A robot picks foreign objects up to 35 mm long off food by suction. Compressed air at 3.8 bar in a ring chamber must leave upward as a thin, even jet round the suction bore. Your piece closes the chamber from below, forms the jet's inner wall and reaches down to the food.

Datum: the chamber body's lower face.
- The body is 88 mm across, its chamber 60 mm in bore.
- A 44 mm throat begins 30 mm above the datum.
- Three M4 screws pass upward on a 75 mm circle.
- An O-ring, 56.8 x 2, seals the chamber.
- The mouth lies 52 mm below the datum.

The jet may use 2,200 l/min; at this pressure each square millimetre passes 54 l/min. The piece moves with the robot, so keep it light. It touches food. 20 a year.

The jet decides this piece. A sleeve 43.5 mm across reaches 4 mm into the throat and leaves a ring 0.25 mm wide: 34.4 mm² x 54 = 1,850 l/min. A 0.3 mm ring would pass about 2,220.

So narrow a ring must be even. A 59.96 mm spigot centres the piece in the chamber, and sleeve and spigot are turned in one chucking. The groove beside them squeezes the O-ring by a fifth.

The bore is 40 mm, to pass 35 mm objects. Toward the mouth it widens to 48 mm, which leaves a light 2 mm wall.

The air pushes down with about 510 N (0.38 N/mm² on 1,340 mm²). An 88 x 4 mm flange passes this to the three screws. Aluminium 6061 keeps the moving mass down.

The model, in build123d:

```python
"""Nozzle. The datum, the chamber body's lower face, lies at z = -48; the mouth points down."""

from build123d import *

CLEAR = {3: 3.4, 4: 4.5, 5: 5.5, 6: 6.6, 8: 9, 16: 17.5}  # ISO 273, medium
LEG_ANGLES = (90, 210, 330)
PLATFORM_T = 16
VENTURI_D = 88
VENTURI_L = 40
VENTURI_BORE = 44
PLENUM_D = 60
PLENUM_ROOF = 10
JET_GAP = 0.25
NOZZLE_D, NOZZLE_BORE, NOZZLE_FLANGE, NOZZLE_L, NOZZLE_SPIGOT, NOZZLE_CIRCLE = 52, 40, 4, 100, 10, 75
SEAL_GROOVE = (56.8, 3)
SLIP = 0.04
SIDES = (-1, 1)


def circle_of(diameter, angles, z=0):
    return [Rot(0, 0, angle) * Pos(diameter / 2, 0, z) for angle in angles]


VENTURI_LOW = -PLATFORM_T / 2 - VENTURI_L
NOZZLE_TOP, SEAL_Z = -PLATFORM_T / 2 - PLENUM_ROOF + 4, VENTURI_LOW + NOZZLE_SPIGOT - 4.5
NOZZLE_HOLES = circle_of(NOZZLE_CIRCLE, LEG_ANGLES)
CUT = Mode.SUBTRACT


def disc(diameter, z0, z1, places=(Pos(),), mode=Mode.ADD):
    with Locations(*[place * Pos(0, 0, (z0 + z1) / 2) for place in places]):
        Cylinder(diameter / 2, abs(z1 - z0), mode=mode)


def polygon(points, radius=0):
    """An outline whose corners are rounded by radius, or by a third number of their own."""
    with BuildSketch() as outline:
        Polygon(*[p[:2] for p in points], align=None)
        for p in points:
            if r := p[2] if len(p) > 2 else radius:
                fillet(outline.vertices().sort_by_distance((*p[:2], 0))[0], r)
    return outline.sketch


def turned(profile):
    """Revolves (radius, z) points, rounded by a third number, about z."""
    revolve(Plane.XZ * polygon(profile), Axis.Z)


def nozzle_profile():
    """Air leaves the plenum upward through the gap round the sleeve, and draws the find up the bore."""
    tube, flange, spigot, sleeve, bore = NOZZLE_D / 2, VENTURI_D / 2, (PLENUM_D - SLIP) / 2, VENTURI_BORE / 2 - JET_GAP, NOZZLE_BORE / 2
    under, groove, seat, top = VENTURI_LOW - NOZZLE_FLANGE, SEAL_GROOVE[0] / 2, VENTURI_LOW + NOZZLE_SPIGOT, NOZZLE_TOP
    low, high = (SEAL_Z + s * SEAL_GROOVE[1] / 2 for s in SIDES)
    return [(tube - 2, -NOZZLE_L), (tube - 0.5, -NOZZLE_L), (tube, 0.5 - NOZZLE_L), (tube, under), (flange - 0.5, under), (flange, under + 0.5), (flange, VENTURI_LOW), (spigot, VENTURI_LOW),
            (spigot, low), (groove, low), (groove, high), (spigot, high), (spigot, seat - 1), (spigot - 1, seat), (sleeve, seat), (sleeve, top - 0.5), (sleeve - 0.5, top),
            (bore, top), (bore, under), (tube - 2, under - 12)]


with BuildPart() as nozzle:
    turned(nozzle_profile())
    disc(CLEAR[4], VENTURI_LOW - NOZZLE_FLANGE, VENTURI_LOW, NOZZLE_HOLES, CUT)

result = nozzle.part
```
